- Closes the top of a soft foot cover round the shank of an artificial leg, and keeps dirt out.
- Datum: shank axis, y forward; heights from the cover's rim.
- The cover's opening is egg-shaped, about 62 mm wide, from 60 mm behind the axis to 34 mm ahead. A groove 0.7 mm deep runs round it, from 3 mm to 1.3 mm under the rim. The cover is rubbery and stretches.
- The shank is 34 mm round. At that height it moves 7 mm forward at each push-off and 11 mm in a hard landing, and up to 4 mm back at heel strike.
- The clinic may also tilt it up to 7° in any direction about a point 75 mm lower.
- No load but hand pressure and rubbing. Rain and sweat.
- Goes on from above before the knee is fitted, and comes off again.
- 4,000 a year.

The cap has to snap into a rubbery groove, close the cover and leave the shank room to move, so it is a soft gaiter, moulded in silicone of 40 Shore A. Silicone stands rain and sweat and stretches easily, and moulding gives the egg-shaped outline directly. It is too soft to hold its edge in the groove, so a hoop of 1 mm stainless spring wire is moulded into the rim, 0.9 mm from the edge. The hoop bends by hand, to go in and to come out.

The rim is 1.6 mm thick and 0.1 mm smaller all round than the groove. Its mouth is an oval of 54 x 90 mm, centred 13 mm behind the shank's axis. Round the mouth a wall of 0.8 mm rises to 16 mm above the cover's rim, 8 mm short of the clamp on the shank. From there a roof runs inward, and a sleeve hangs from it round the shank. The sleeve ends in a ring of 32 mm bore, which stretches by 2 mm to grip the 34 mm shank; soapy water helps it on. A few drops of rain can stand above the ring, but the way in is shut.

The wall goes 17 mm up and the sleeve 10 mm down, which, less 2 mm for the rounded bends, is 25 mm of slack all round. The ring sits a little above the rim, where the shank moves a tenth more: at most 22 mm forward, 14 mm back and 10 mm to each side. So the gaiter follows by unfolding, with some stretch where the sleeve turns outward. The bends have a 1.6 mm radius inside and 2.4 mm outside, which keeps the wall even and the folds from cracking. How many steps the folds last is still to be tried.

A stiff ABS plate with an open mouth of 48 x 74 mm is simpler, but fails at the full 7°: it is 3 mm short at the sides and, with the shank tilted forward, 4 mm short at each push-off and 8 mm in a hard landing. Its mouth also stands 28 mm open behind the shank, where dirt and rain get in. A wider mouth is no cure, as the cover's opening itself leaves only 17 mm in front, where 20 mm are needed.

At the cover's rim the gaiter's wall leaves the shank 15 mm in front and about 8.5 mm at the sides. At full tilt the shank therefore still leans on it: by about 0.5 mm at the sides and, tilted forward, by 1 mm at each push-off and 5 mm in a hard landing. There it meets only soft rubber, which gives way together with the rubbery cover, and the thin hoop bends with them. The rim is only 0.6 mm deep in the groove, and the hoop does not stretch; whether it stays in all round in such a landing is still to be tried.

Just above the cover's rim the ring, nearly 3 mm thick, has only 12 mm in front and 6 mm at the sides. At full tilt it pushes the wall outward by about 4 mm at the sides and, tilted forward, by 5 mm at each push-off and 10 mm in a hard landing. The wall stands above the cover there, and is thin and soft enough to bend out of the way.

The part in build123d (millimetres):

```python
"""Shell cap. The shell is the foot cover; the shank's axis is the z axis, and the cover's rim lies at z = 140."""

import math
from functools import cache
from build123d import *

LAST_ROWS = [(21, -40, 38, -76, 172, 0.09, 0.22), (25, -50, 48, -87, 184, 0.09, 0.18), (34, -54, 52, -92, 190, 0.09, 0.15), (44, -52, 50, -93, 186, 0.09, 0.11),
             (53, -47, 45, -93, 168, 0.08, 0.04), (61, -41, 39, -92, 135, 0.07, -0.06), (71, -36, 34, -91, 106, 0.06, -0.17), (86, -33, 31, -87, 83, 0.05, -0.25),
             (104, -32, 30, -81, 63, 0.04, -0.27), (124, -32, 31, -72, 47, 0.03, -0.22), (142, -33, 33, -65, 39, 0.03, -0.15), (168, -33, 33, -62, 38, 0.03, -0.13)]
HEEL_SLOPE, BALL_Y = 1 / 17, 110  # 10 mm of heel height
SHELL_GAP = 3.8
SHELL_WALL = 2
SHELL_MOUTH = (-13, 27, 45)  # centre y, half width, half length, inside the gaiter's wall
SHELL_CAP_Z, SHELL_CAP_WALL = 137, 1.6  # the cap's rim lies a little under the shell's; the wire hoop moulded into it is not drawn
GAITER_TOP, GAITER_WALL, GAITER_BEND = 156, 0.8, 1.6  # the radius inside the bends; outside it is one wall more
NECK_Z, NECK_GRIP, NECK_D = (141, 146), 32, 36  # the ring that grips the 34 mm shank, its bore unstretched, and the sleeve's bore above it
UP = (Align.CENTER, Align.CENTER, Align.MIN)
SHELL_GROOVE = 0.7  # it snaps into a groove there


def even(rows, count):
    """Rows at even steps, on curves through the given ones that never overshoot."""
    steps = [math.hypot(b[0] - a[0], max(abs(v - u) for u, v in zip(a[1:5], b[1:5]))) ** 0.75 for a, b in zip(rows, rows[1:])]
    rates = [[(v - u) / h for u, v in zip(a, b)] for a, b, h in zip(rows, rows[1:], steps)]
    slopes = [rates[0], *([2 * p * q / (p + q) if p * q > 0 else 0 for p, q in zip(a, b)] for a, b in zip(rates, rates[1:])), rates[-1]]
    out = []
    for i in range(count):
        s, k = i * sum(steps) / (count - 1), 0
        while k < len(steps) - 1 and s > steps[k]:
            s, k = s - steps[k], k + 1
        t, h = s / steps[k], steps[k]
        out.append([(1 + 2 * t) * (1 - t) ** 2 * a + t * (1 - t) ** 2 * h * p + t * t * (3 - 2 * t) * b + t * t * (t - 1) * h * q
                    for a, b, p, q in zip(rows[k], rows[k + 1], slopes[k], slopes[k + 1])])
    return out


def net(rows, count=30, around=24):
    """Rings of points on a sculpted body, from its bottom up."""
    rings = []
    for z, x0, x1, y0, y1, full, narrow in even(rows, count):
        rings.append([])
        for k in range(around):
            turn = 2 * math.pi * k / around - math.pi / 2
            r = 1 + full * math.sin(2 * turn) ** 2
            u, v = r * math.cos(turn), r * math.sin(turn)
            u *= 1 - narrow * (1 - math.tanh(4 * v - 0.4)) / 2
            rings[-1].append(Vector((x0 + x1 + u * (x1 - x0)) / 2, (y0 + y1 + v * (y1 - y0)) / 2, z))
    return rings


def inset(rings, depth, floor="mitred"):
    """The rings moved inward, square to the surface. The lowest ring is an "open" end, or the edge of a floor that is "raised" or "mitred" into the wall."""
    moved, down = [], Vector(0, 0, -1)
    for i, ring in enumerate(rings):
        moved.append([])
        for k, p in enumerate(ring):
            rise = rings[i + 1][k] - rings[max(i - 1, 0)][k] if (floor == "open") <= i < len(rings) - 1 else -down
            outward = (ring[(k + 1) % len(ring)] - ring[k - 1]).cross(rise).normalized()
            if i == 0:
                outward = {"open": outward, "raised": down, "mitred": (outward + down) / (1 - outward.Z)}[floor]
            moved[-1].append(p - outward * depth)
    return moved


def skin(rings, depth=0, floor="mitred"):
    """The smooth solid through the rings, or the one that lies depth inside it."""
    return Solid.make_loft([Wire([Edge.make_spline(ring, periodic=True, parameters=list(range(len(ring) + 1)))]) for ring in inset(rings, depth, floor)])


@cache
def last_body(depth=0):
    """The shoe's last, its heel raised; the foot shell lies inside it."""
    low = LAST_ROWS[0][0]
    rings = [[p + Vector(0, 0, (BALL_Y - p.Y) * HEEL_SLOPE * max(1 - (p.Z - low) / 60, 0) ** 2) for p in ring] for ring in net(LAST_ROWS, 16, 24)]
    return skin(rings, depth, "raised")


@cache
def shell_cap_outline(play=0):
    level = last_body(SHELL_GAP + SHELL_WALL - SHELL_GROOVE + play).split(Plane.XY.offset(SHELL_CAP_Z + SHELL_CAP_WALL / 2), Keep.BOTTOM)
    return Pos(0, 0, -SHELL_CAP_WALL / 2) * level.faces().sort_by(Axis.Z)[-1]


y, half_width, half_length = SHELL_MOUTH
low = Plane((0, y, SHELL_CAP_Z))
with BuildPart() as room:  # the hollow under the gaiter's roof, round its sleeve
    with BuildSketch(low):
        Ellipse(half_width, half_length)
    extrude(amount=GAITER_TOP - GAITER_WALL - SHELL_CAP_Z)
    with Locations((0, 0, NECK_Z[0])):
        Cylinder(NECK_D / 2 + GAITER_WALL, 40, align=UP, mode=Mode.SUBTRACT)
    fillet(room.edges().group_by(Axis.Z)[-1], GAITER_BEND)

with BuildPart() as part:
    extrude(shell_cap_outline(0.1), SHELL_CAP_WALL, dir=(0, 0, 1))  # the rim, which sits in the groove
    with BuildSketch(low):
        Ellipse(half_width + GAITER_WALL, half_length + GAITER_WALL)
    extrude(amount=GAITER_TOP - SHELL_CAP_Z)
    with Locations((0, 0, NECK_Z[1])):
        Cylinder(NECK_D / 2, 40, align=UP, mode=Mode.SUBTRACT)
    fillet(part.edges().group_by(Axis.Z)[-1], GAITER_BEND + GAITER_WALL)
    add(room.part, mode=Mode.SUBTRACT)
    Cylinder(NECK_GRIP / 2, 2 * GAITER_TOP, mode=Mode.SUBTRACT)

result = part.part
```
